One pin design serves two pivots of a robot arm, so 6,000 are needed a year. Depths count from the face where the pin goes in; both faces are spot-faced to 82 mm and have three M6 threads on a 60 mm circle. In the first pivot, lugs bored to 40 mm at depths of 0 to 25 and 71 to 99 mm hold a balancer's eye, whose bush is 40 mm long, centred at 48 mm, with a grease groove in its middle; it pulls with 23 kN and swings all day. In the second, cheeks at 0 to 28.5 mm and from 68 mm on, with a 40 mm bore that is blind and 100 mm deep, hold a stop lever that can load the pin with 150 kN in an overrun. Coolant mist reaches both, and grease must go in from outside.

The overrun sets the strength and the daily swing sets the surface. The pin is turned from 42CrMo4, induction hardened and ground to 39.94 mm, which leaves 0.06 mm of play in a 40 mm bore.

- **Strength:** at 150 kN each shear plane takes 75 kN. The weaker one has the 9 mm grease bore through it: 75,000 / (1,253 − 64) = 63 MPa. Bending governs. Half the far cheek's 30 mm of grip and a quarter of the 40 mm gap give 75,000 · (15 + 10) = 1,875,000 N mm in the middle, where the grease holes leave a section modulus of about 5,500 mm³: 341 MPa. The steel must therefore be quenched and tempered before its surface is hardened; in this size it then yields at 650 MPa.
- **Wear:** 23 kN on the bush is 23,000 / (40 · 40) = 14 MPa.
- **Length:** the shank is 98 mm, so it fills the far lug and stays inside both bores.
- **Flange:** 78 mm across and 11 mm thick, with three counterbored screw holes. It keeps the pin from turning or creeping out.
- **Grease:** a nipple thread in the flange leads to the axial bore, and a 4 mm cross hole opens at 48 mm, in the bush's groove.

The model, in CadQuery:

```python
"""Eye pin."""

import cadquery as cq

LEAD_IN = 0.5
PLAY = 0.06
CLEARANCE = 6.6  # M6
HEAD = 11  # the counterbore for an ISO 4762 head
BUSH = (40, 50, 40)
PIN_R = (BUSH[0] - PLAY) / 2
LENGTH = 98
FLANGE_R, FLANGE = 39, 11
GREASE_Z = -48

flange = cq.Workplane("XY").circle(FLANGE_R).extrude(FLANGE).edges("%CIRCLE").chamfer(LEAD_IN)
shank = cq.Workplane("XY").circle(PIN_R).extrude(-LENGTH).faces("<Z").edges().chamfer(LEAD_IN)

# The holes of the screws that pass it
pin = (
    flange.union(shank)
    .copyWorkplane(cq.Workplane("XY", origin=(0, 0, FLANGE)))
    .polarArray(30, 0, 360, 3)
    .cboreHole(CLEARANCE, HEAD, 7)
)

# From a nipple in a pin's flange to the groove of its bush
# For a grease nipple DIN 71412, M10 x 1.
pilot_r = 9 / 2
pilot_end = GREASE_Z - 3
nipple_port = (
    cq.Workplane("XZ")
    .polyline([
        (0, FLANGE + 3),
        (5, FLANGE + 3),
        (5, FLANGE - 9),
        (pilot_r, FLANGE - 9),
        (pilot_r, pilot_end),
        (0, pilot_end - 0.3 * 2 * pilot_r),
    ])
    .close()
    .revolve(360, (0, 0, 0), (0, 1, 0))
)
cross_hole = cq.Workplane("XZ", origin=(0, 0, GREASE_Z)).circle(4 / 2).extrude(-(PIN_R + 3))

result = pin.cut(nipple_port).cut(cross_hole)
```
